Inside the base of a mobile robot, a carrier is needed for the wheel driver and three circuit boards, above a battery 150 mm wide, 240 long and 80 high that stands 74 mm above the bottom plate and drops out downward. Measured from the bottom plate's top and the robot's axis, the plate has M5 threads 92 mm to each side and 85 ahead and behind. Above the battery lie the driver (M4, 130 × 76 mm pattern, centred 74 behind), a relay board (130 × 76, 35 ahead) and a controller (82 × 52, 111 ahead). The power board stands upright with its back 135 mm behind the axis and holes 105 mm apart at heights of 95 and 127. Four caster mounts, 35 mm high, have inner edges running from 165 mm aside and 81 along to 46 aside and 178 along. Under each, a caster's wheels swing in a plate hole 98 mm across, centred 122 aside and 150 along, and rise to 12 mm. We build 600 a year.

The tray has to bridge the battery and still leave it free to drop, so it is a hat: 154 mm wide inside, with its top's underside 84 mm up. That leaves 2 mm at each side of the battery and 10 mm above it. Laser-cut and bent 2 mm aluminium needs no dedicated tool at 600 a year, and the sheet spreads the driver's heat.

The feet turn outward to reach the plate's threads. Beyond 98 mm ahead and behind, feet and side walls are cut away up to 45 mm, because uncut feet would run into the front caster mounts and reach over all four holes in which the casters swing.

A flange 120 mm wide rises from the rear edge to 133 mm and carries the power board, so its fuses can be reached from behind. The boards' 4.2 mm holes take press-in standoffs; the driver's are 4.5 mm for M4. The power board's upper two holes set the flange's height: press-in M3 standoffs need about 6 mm from centre to edge, and a flange that ended at 132 mm would leave them only 5.

The model, in CadQuery:

```python
"""Electronics tray."""

import cadquery as cq

CLEAR = {3: 3.4, 4: 4.5, 5: 5.5, 6: 6.6}  # clearance holes; a hole of the nominal size is tapped
PLATE_Z, PLATE_T = 32, 6
PLATE_TOP = PLATE_Z + PLATE_T
TRAY_HALF, TRAY_Y, TRAY_H, TRAY_T, TRAY_FLANGE = 77, (-145, 125), 84, 2, (60, 49)  # the flange ends 6 above the centres of its upper standoffs
RELAY_BOARD = (140, 86)
CONTROLLER = (92, 62)


def corners(x, y, about=(0, 0)):
    """The four corners of a hole pattern."""
    return [(about[0] + sx * x, about[1] + sy * y) for sx in (1, -1) for sy in (1, -1)]


TRAY_SCREWS = corners(TRAY_HALF + 15, 85)
DRIVER_AT, RELAY_AT, CONTROLLER_AT = (0, 74), (0, -35), (0, -111)
FLANGE_Y = TRAY_Y[1] + TRAY_T
POWER_Z = 132 - PLATE_TOP  # the power board's height, taken from the floor
DRIVER_HOLES = corners(65, 38, DRIVER_AT)
RELAY_HOLES, CONTROLLER_HOLES = (
    corners(w / 2 - 5, h / 2 - 5, at) for (w, h), at in ((RELAY_BOARD, RELAY_AT), (CONTROLLER, CONTROLLER_AT))
)
POWER_HOLES = corners(52.5, 16, (0, 17))

foot = TRAY_HALF + 24
inner, outer = TRAY_T, 2 * TRAY_T  # bend radii
wall, top = TRAY_HALF + TRAY_T, TRAY_H + TRAY_T

tray = (
    cq.Workplane("XZ", origin=(0, TRAY_Y[1], 0))
    .moveTo(0, TRAY_H)
    .lineTo(TRAY_HALF - inner, TRAY_H)
    .tangentArcPoint((TRAY_HALF, TRAY_H - inner), relative=False)
    .lineTo(TRAY_HALF, outer)
    .tangentArcPoint((TRAY_HALF + outer, 0), relative=False)
    .lineTo(foot, 0)
    .lineTo(foot, TRAY_T)
    .lineTo(wall + inner, TRAY_T)
    .tangentArcPoint((wall, TRAY_T + inner), relative=False)
    .lineTo(wall, top - outer)
    .tangentArcPoint((wall - outer, top), relative=False)
    .lineTo(0, top)
    .close()
    .extrude(TRAY_Y[1] - TRAY_Y[0])
    .mirror("YZ", union=True)
)

# the feet stop short of the casters
x0, x1 = TRAY_HALF - 0.5, 110
y0, y1 = 98, 150
tray = tray.cut(
    cq.Workplane("XY", origin=(0, 0, -1))
    .rarray(x0 + x1, y0 + y1, 2, 2)
    .rect(x1 - x0, y1 - y0)
    .extrude(46)
)

# carries the power board
back = FLANGE_Y + TRAY_T
flange = (
    cq.Workplane("YZ")
    .moveTo(TRAY_Y[1] - 5, TRAY_H)
    .lineTo(back - outer, TRAY_H)
    .tangentArcPoint((back, TRAY_H + outer), relative=False)
    .lineTo(back, TRAY_H + TRAY_FLANGE[1])
    .lineTo(FLANGE_Y, TRAY_H + TRAY_FLANGE[1])
    .lineTo(FLANGE_Y, top + inner)
    .tangentArcPoint((FLANGE_Y - inner, top), relative=False)
    .lineTo(TRAY_Y[1] - 5, top)
    .close()
    .extrude(TRAY_FLANGE[0], both=True)
)
tray = tray.union(flange)

tray = (
    tray.copyWorkplane(cq.Workplane("XZ", origin=(0, FLANGE_Y, POWER_Z)))
    .pushPoints(POWER_HOLES)
    .hole(4.2)
)
tray = (
    tray.copyWorkplane(cq.Workplane("XY", origin=(0, 0, TRAY_T)))
    .pushPoints(TRAY_SCREWS)
    .hole(CLEAR[5])
)
tray = (
    tray.copyWorkplane(cq.Workplane("XY", origin=(0, 0, top)))
    .pushPoints(DRIVER_HOLES)
    .hole(CLEAR[4])
)
tray = (
    tray.copyWorkplane(cq.Workplane("XY", origin=(0, 0, top)))
    .pushPoints(RELAY_HOLES + CONTROLLER_HOLES)
    .hole(4.2)
)

result = tray
```
